This part is the foot of a small cleanroom robot and ties its hollow column to the customer's deck. Positions are in mm from the column's axis.

- Deck: 110 (x) x 155 (y) available; four M5 bolts at (±42.5, ±62.5), fitted from above.
- Levelling: M5 screws bearing on the deck at (±34, ±63) and (0, ±63).
- Column: 100 x 120 outside with 25 mm clipped corners; M4 threads in its lower end at (±34.3, ±44.3); 3 mm locating holes, 3.5 deep, at (45.5, ±22).
- A bracket inside the column: two M3 screws at (-23.4, ±22), which also carry its earth to this plate.
- Nothing may stand below the deck face except the levelling screws.
- Load: 6 N m of tilt in an emergency stop, and 7 N m of twist.
- Clean, dry air; 150 a year.

The loads are small. A tilt of 6 N m across bolts 85 mm apart puts 6 / (2 × 0.085) = 35 N on each bolt, so threads and screw heads set the thickness.

I mill the plate from 6061-T6, 100 x 140 x 8 mm, and anodise it. The column's M4 screws come from below. Their heads are 4 mm high and sink into 4.5 mm counterbores, which leaves 3.5 mm of metal under each head and a flush deck face. The same 8 mm gives the levelling screws a full M5 thread.

The plate runs 10 mm past the column at each end. With the column's clipped corners, that leaves the deck bolts open to a key from above. Two 3 mm dowels are pressed 3 mm deep and locate the column. Corners are clipped by 5 mm and both rims broken by 0.3 mm. The M3 threads stay free of anodising, so the bracket earths the plate.

The model, in CadQuery:

```python
"""Base plate."""

from math import radians, sqrt, tan
import cadquery as cq

EDGE = 0.3  # chamfer on the plate's rims, and lead-in of the dowel holes
WIDTH, BASE_DEPTH, BASE_T, BASE_CORNER = 100, 140, 8, 5
BOLT_X, BOLT_Y = 42.5, 62.5  # four M5 bolts into the host
JACK_X, JACK_Y = 34, 63  # M5 levelling screws
COLUMN_DEPTH = 120
COLUMN_CORNER = 25
SIDE_WALL = 9
BASE_RECESS = (8, 4.5)
COLUMN_DOWELS = [(WIDTH / 2 - SIDE_WALL / 2, y) for y in (-22, 22)]
DOWEL = 3
DOWEL_DEPTH = 3
BOARD_T = 1.6
BOARD_X = -39
BRACKET_FOOT = (9, 19)
BRACKET_X = BOARD_X + BOARD_T
BRACKET_SCREWS = [(sum(BRACKET_FOOT) / 2, y) for y in (-22, 22)]
PRESS = 0.02
CLEARANCE = {4: 4.5, 5: 5.5}


def corners(x, y):
    return [(x, y), (-x, y), (-x, -y), (x, -y)]


CORNER_FACE = ((WIDTH - COLUMN_CORNER) / 2, (COLUMN_DEPTH - COLUMN_CORNER) / 2)  # its middle
COLUMN_SCREWS = corners(*(v - SIDE_WALL / 2 / sqrt(2) for v in CORNER_FACE))

plate = (
    cq.Workplane("XY")
    .box(WIDTH, BASE_DEPTH, BASE_T, centered=(True, True, False))
    .edges("|Z")
    .chamfer(BASE_CORNER)
    .faces("|Z")
    .edges()
    .chamfer(EDGE)
)

# Bolts, levelling screws and bracket screws, from the top
plate = (
    plate.faces(">Z")
    .workplane(origin=(0, 0, 0))
    .pushPoints(corners(BOLT_X, BOLT_Y))
    .hole(CLEARANCE[5])
    .pushPoints([*corners(JACK_X, JACK_Y), (0, JACK_Y), (0, -JACK_Y)])
    .hole(5)
    .pushPoints([(BRACKET_X + x, y) for x, y in BRACKET_SCREWS])
    .hole(3)
)

# Column screws, with their heads recessed in the underside
plate = (
    plate.faces("<Z")
    .workplane(origin=(0, 0, 0))
    .pushPoints(COLUMN_SCREWS)
    .cboreHole(CLEARANCE[4], *BASE_RECESS)
)

# Reamed holes that the column's dowels are pressed into
reamed_r = (DOWEL - PRESS) / 2
drill_r = round(DOWEL - PRESS - 0.2, 1) / 2
sink_r = DOWEL / 2 + EDGE
drill_depth = DOWEL_DEPTH + 0.6
dowel_hole = (
    cq.Workplane("XZ")
    .polyline(
        [
            (0, 0),
            (sink_r, 0),
            (reamed_r, reamed_r - sink_r),
            (reamed_r, -DOWEL_DEPTH),
            (drill_r, -DOWEL_DEPTH),
            (drill_r, -drill_depth),
            (0, -drill_depth - drill_r * tan(radians(20))),
        ]
    )
    .close()
    .revolve(360, (0, 0), (0, 1))
)
for x, y in COLUMN_DOWELS:
    plate = plate.cut(dowel_hole.translate((x, y, BASE_T)))

result = plate
```
